This is the ground plate of a robotic mower's charging station, pegged to a lawn in sun, rain and frost; 20,000 are needed a year. Datum: ground z = 0, the parked mower's drive axle y = 0, centre line x = 0. The 8.2 kg mower drives in toward −y, up to 40 mm off line. It parks with 39 mm wide tyres centred at x = ±155.5, and with front casters (64 mm diameter, 24 mm wide at the tread) at x = ±83, axles at y = −285. The casters must end within 5 mm sideways and 3 mm lengthways. A tower 316 mm wide, from y = −486 to −385, stands at z = 37. It is held by M6 hexagon bolts from below at (±121, −451) and 3.5 mm screws at (±148, −405). The boundary wire passes underneath along x = 0. Its two ends rise at the plate's back edge to a terminal in the tower's back, at x = 0 and z = 62. Keep within 470 x 700 mm.

The plate has to guide, stop and carry the mower, yet be low enough to drive onto. I mould it in PP-GF30, 420 x 620 mm. Its top is only 7 mm above the ground: a 3 mm skin on 2 mm ribs that rest on the soil.

Two rails 8 mm high start at x = ±25 and spread to ±66. They catch a caster 44 mm off line and leave the mower 3.5 mm of play each way. Ribs in front of the plinth stop the casters 2.85 mm past the parked position: their draft sets them back 0.35 mm at axle height, where the casters touch. That leaves 0.15 mm of the 3 mm allowed, which moulding scatter can use up, so the ribs must be made 0.4 mm longer before the mould is cut. Staggered studs, 1.5 mm high, give the tyres grip.

The tower sits 3 mm deep in a 40 mm high plinth. Hexagon pockets under its seat keep the M6 bolts from turning while they are tightened from above. A channel 7 mm wide and 3.5 mm high crosses the ribs, so the wire stays on the centre line. Six recessed places take the ground pegs, below the surface that the mower crosses.

The model, in CadQuery:

```python
"""Station plate."""

import math
import cadquery as cq

WALL = 3
DRAFT = 1.5
PIN_DRAFT = 0.6
CORNER_R = WALL / 2
ROOT_R = WALL / 4
PLATE_HALF, PLATE_BACK, PLATE_END, PLATE_TOP = 210, -490, 130, 7
PLINTH_HALF, PLINTH_END, PLINTH_TOP, SEAT_Z = 165, -332, 40, 37
WIRE_SLOT_HALF, WIRE_SLOT_END, WIRE_LOBE_X, WIRE_LOBE_D = 16, -478, 8, 12
PEG_X, PEG_YS, PEG_POCKET = 186, (-464, -203, 68), (36, 46)
STUD_HIGH, STUD_PITCH, STUD_ROW = 1.5, 13, 14
CLIP_SLOTS = [(134, -248), (114, -110), (136, -110)]
PLATE_RIB_PITCH, WIRE_CHANNEL, DRAIN = 70, (7, 3.5), (80, -455)
GUIDE_RAIL, GUIDE_HIGH, OVERTRAVEL = [(25, -60), (66, -230), (66, PLINTH_END - 2)], 8, 2.5  # they lead the casters to their chocks
TOWER_HALF = 158
TOWER_BACK = -486
FOOT_END = -385
FOOT_SCREW = (148, -405)
CAP_X = 121
CAP_Y = -451
WHEEL_X = 136
GROUND = PLATE_TOP + STUD_HIGH
WEB_Z = 19
CASTER_X = 83
CASTER_Y = -303
CASTER_R = 32
TRAIL = 18
PILOT = {2.9: 2.3, 3.5: 2.8, 4.2: 3.35}


def tan(degrees):
    return math.tan(math.radians(degrees))


def polar(r, degrees, about=(0, 0)):
    return about[0] + r * math.cos(math.radians(degrees)), about[1] + r * math.sin(math.radians(degrees))


def pairs(spots):
    """Each place and its mirror image across x = 0."""
    return [(side * x, *rest) for x, *rest in spots for side in ((1, -1) if x else (1,))]


def whole(half):
    """The corners of a symmetric outline, from those of its +x half, lowest y first."""
    return [*half, *[(-x, *rest) for x, *rest in reversed(half)]]


def oblong(x0, x1, y0, y1, r=0):
    return [(x1, y0, r), (x1, y1, r), (x0, y1, r), (x0, y0, r)]


def around(x, y, wide, long, r=0):
    return oblong(x - wide / 2, x + wide / 2, y - long / 2, y + long / 2, r)


def outline(corners, z=0, inset=0):
    """The outline through corners (x, y, radius), counter-clockwise, drawn in by inset."""
    spots, turns = [cq.Vector(c[0], c[1], z) for c in corners], []
    for k, spot in enumerate(spots):
        come, go = (spot - spots[k - 1]).normalized(), (spots[(k + 1) % len(spots)] - spot).normalized()
        angle = math.atan2(come.cross(go).z, come.dot(go))
        left = cq.Vector(0, 0, 1).cross(come + go).normalized()
        corner = spot + left * (inset / math.cos(angle / 2))
        r = max(corners[k][2] - math.copysign(1, angle) * inset, 0.3) if corners[k][2] else 0
        reach, bulge = r * abs(math.tan(angle / 2)), math.copysign(r / math.cos(angle / 2) - r, angle)
        turns.append((corner - come * reach, corner + left * bulge, corner + go * reach, r))
    edges = []
    for turn, after in zip(turns, turns[1:] + turns[:1]):
        edges += [cq.Edge.makeThreePointArc(*turn[:3])] if turn[3] else []
        edges.append(cq.Edge.makeLine(turn[2], after[0]))
    return cq.Wire.assembleEdges(edges)


def block(corners, z0, z1, inset=0, draft=DRAFT):
    """A drafted extrusion: it has the outline at z0 and narrows toward z1."""
    return cq.Solid.makeLoft([outline(corners, z0, inset), outline(corners, z1, inset + abs(z1 - z0) * tan(draft))], True)


def peg(d, z0, z1, at=(0, 0), draft=PIN_DRAFT):
    """A round boss or core pin: d across at z0, narrowing toward z1."""
    base, up, high = cq.Vector(at[0], at[1], z0), cq.Vector(0, 0, math.copysign(1, z1 - z0)), abs(z1 - z0)
    return cq.Solid.makeCone(d / 2, d / 2 - high * tan(draft), high, base, up) if draft else cq.Solid.makeCylinder(d / 2, high, base, up)


def hole(d, z0, z1, at=(0, 0)):
    return peg(d, z0, z1, at, 0)


def pilot(screw, mouth, end, at):
    """The cored hole of a thread-forming screw."""
    return peg(PILOT[screw], mouth, end, at)


def rib(a, b, thick, z0, z1, draft=PIN_DRAFT):
    """A straight rib from a to b: thick at z0, thinner toward z1."""
    a, b = cq.Vector(*a[:2]), cq.Vector(*b[:2])
    across = cq.Vector(0, 0, 1).cross(b - a).normalized() * (thick / 2)
    return block([(p.x, p.y, 0) for p in (a - across, b - across, b + across, a + across)], z0, z1, draft=draft)


def bodies(*solids):
    """A workplane that holds the solids side by side."""
    return cq.Workplane().newObject(solids)


def sharp_edges(body, inside, low, high):
    """The edges at which two faces meet at over 25 degrees, in an inside corner or an outside one, with their middles between two heights."""
    solid, found = body.solids().val(), []
    for edge in solid.Edges():
        middle = edge.positionAt(0.5)
        if not low - 0.01 < middle.z < high + 0.01:
            continue
        faces = edge.ancestors(solid, "Face").Faces()
        if len(faces) == 2:
            first, second = (face.normalAt(middle) for face in faces)
            # a step along one normal and against the other stays in the material only at an inside corner
            if math.degrees(first.getAngle(second)) > 25 and solid.isInside(middle + (first - second) * 0.05) == inside:
                found.append(edge)
    return body.newObject(found)


def inside_corners(body, low=-math.inf, high=math.inf):
    return sharp_edges(body, True, low, high)


def outside_corners(body, low=-math.inf, high=math.inf):
    return sharp_edges(body, False, low, high)


def hexagon(across_flats):
    return [(*polar(across_flats / math.sqrt(3), 60 * k), 0) for k in range(6)]


TREAD_MID = WEB_Z + WALL / 2
TOWER_PLAN = whole([(TOWER_HALF, TOWER_BACK, 26), (TOWER_HALF, FOOT_END, 0)])


def grip_studs():
    """The studs under each drive wheel, in staggered rows that leave the peg pockets free."""
    spots = [(WHEEL_X + TREAD_MID + 1 + STUD_PITCH * (i + j % 2 / 2), STUD_ROW * j) for i in range(-3, 4) for j in range(-3, 9)]
    return [(x, y) for x, y in spots if 125 < x < PLATE_HALF - 6 and (abs(x - PEG_X) > PEG_POCKET[0] / 2 + 4 or abs(y - PEG_YS[2]) > PEG_POCKET[1] / 2 + 4)]


def wire_channel():
    """It keeps the boundary wire, which the mower steers by, under the plate's centre line."""
    wide, high = WIRE_CHANNEL
    return block(oblong(-wide / 2, wide / 2, WIRE_SLOT_END - 3, PLATE_END + 3), 0, high, draft=10)


plan = oblong(-PLATE_HALF, PLATE_HALF, PLATE_BACK, PLATE_END, 20)
plinth = oblong(-PLINTH_HALF, PLINTH_HALF, PLATE_BACK - 1, PLINTH_END, 33)
slot = oblong(-WIRE_SLOT_HALF, WIRE_SLOT_HALF, PLATE_BACK - 20, WIRE_SLOT_END, 6)
pegs, lobes = pairs([(PEG_X, y) for y in PEG_YS]), pairs([(WIRE_LOBE_X, WIRE_SLOT_END + 1)])
low, chock = PLATE_TOP - WALL, CASTER_Y + TRAIL - CASTER_R - OVERTRAVEL
pocket = [(PLATE_TOP + 0.2, -1.2), (PLATE_TOP - 0.6, 0.7), (WALL + 0.6, 2.6), (WALL, 4)]  # height and inset of its blended side

# the hollow underside
room = (
    bodies(block(plan, -1, low, WALL, 8))
    .union(block(plinth, -1, PLINTH_TOP - WALL, WALL + 1))
    .cut(block(TOWER_PLAN, SEAT_Z - WALL, PLINTH_TOP, -WALL - 1.5, -2))
)
room = outside_corners(room, SEAT_Z - WALL).fillet(CORNER_R)
rows = [PLINTH_END + 22 + PLATE_RIB_PITCH * k for k in range(7)]
room = (
    room.cut(bodies(
        block(slot, -2, PLINTH_TOP, -WALL, -DRAFT),
        *[peg(WIRE_LOBE_D + 2 * WALL, -2, PLINTH_TOP, at, -1) for at in lobes],
        *[block(around(x, y, *PEG_POCKET, 12), -2, low + 1, 1, -20) for x, y in pegs],
        *[peg(16, SEAT_Z, SEAT_Z - 9, at, 1) for at in pairs([(CAP_X, CAP_Y)])],
        *[peg(8, SEAT_Z, SEAT_Z - 14, at, 1) for at in pairs([FOOT_SCREW])],
    ))
    .cut(bodies(*[rib((-PLATE_HALF, y), (PLATE_HALF, y), 2, low + 1, 0, 1) for y in rows]))
    .cut(bodies(*[rib((x, rows[0]), (x, PLATE_END), 2, low + 1, 0, 1) for x, in pairs([(25,), (CASTER_X,), (WHEEL_X + 16,)])]))
)

# with the chocks, on the patch of the plate that they stand on
rail = block([(x + side * 1.5, y, 1) for side in (1, -1) for x, y in GUIDE_RAIL[::-side]], PLATE_TOP - 1, PLATE_TOP + GUIDE_HIGH, draft=3)
rails = bodies(
    block(oblong(-CASTER_X - 10, CASTER_X + 10, PLINTH_END - 3.6, GUIDE_RAIL[0][1] + 5), PLATE_TOP - 1, PLATE_TOP, draft=0)
).union(bodies(
    rail,
    rail.mirror("YZ"),
    *[rib((x, PLINTH_END - 2.5), (x, chock), 3.2, PLATE_TOP - 1, PLINTH_TOP - 1) for x, in pairs([(CASTER_X - 4,), (CASTER_X + 4,)])],
))
rails = inside_corners(rails, high=PLATE_TOP).fillet(ROOT_R)

plate = (
    bodies(cq.Solid.makeLoft([outline(plan, 0), outline(plan, low + 0.5, 0.3), outline(plan, PLATE_TOP, 2.6)], True))
    .union(cq.Solid.makeLoft([outline(plinth, 0, 1), outline(plinth, PLINTH_TOP - 0.7, 2), outline(plinth, PLINTH_TOP, 2.7)], True))
    .union(block(oblong(-PLINTH_HALF - 1, PLINTH_HALF + 1, PLATE_BACK + 3, PLINTH_END + 1, 34), PLATE_TOP - 0.5, PLATE_TOP + 2.5, draft=42))  # blends its foot
    .cut(room)
    .cut(bodies(
        block(TOWER_PLAN, SEAT_Z, PLINTH_TOP + 1, -0.6, -2),
        block(slot, -1, PLINTH_TOP + 1, draft=-DRAFT),
        *[peg(WIRE_LOBE_D, -1, PLINTH_TOP + 1, at, -1) for at in lobes],
        *[cq.Solid.makeLoft([outline(around(x, y, *PEG_POCKET, 12), z, inset) for z, inset in pocket], True) for x, y in pegs],
    ))
    .union(block(oblong(-WIRE_SLOT_HALF - 2, -3, PLATE_BACK + 0.4, PLATE_BACK + 5, 2), 0, low + 1))  # the tongue that keeps the wires in their slot
    .cut(cq.Workplane().pushPoints(pegs).rect(22, 4).extrude(PLATE_TOP))
    .cut(cq.Workplane().pushPoints(pegs).rect(4, 24).extrude(PLATE_TOP))
    .cut(cq.Workplane().pushPoints(pegs).circle(4.5).extrude(PLATE_TOP))
    .cut(cq.Workplane().pushPoints([(x, y + dy) for x, y in pairs(CLIP_SLOTS) for dy in (-3.5, 3.5)]).rect(12, 3).extrude(PLATE_TOP))
    .union(bodies(*[peg(5, PLATE_TOP, GROUND, at, 30) for at in pairs(grip_studs())]))
)
for x, y in pairs([(CAP_X, CAP_Y)]):  # the tie bolts' heads sit in hexagon pockets
    plate = plate.cut(bodies(
        hole(6.6, SEAT_Z - 5, SEAT_Z, (x, y)),
        block(hexagon(10.2), SEAT_Z - 4, SEAT_Z - 10, draft=-0.6).translate(cq.Vector(x, y, 0)),
    ))
plate = (
    plate.cut(bodies(*[pilot(3.5, SEAT_Z, SEAT_Z - 12.5, at) for at in pairs([FOOT_SCREW])]))
    .cut(bodies(wire_channel(), *[hole(5, SEAT_Z - WALL, SEAT_Z, at) for at in pairs([DRAIN])]))
    .union(rails)
)

result = plate
```
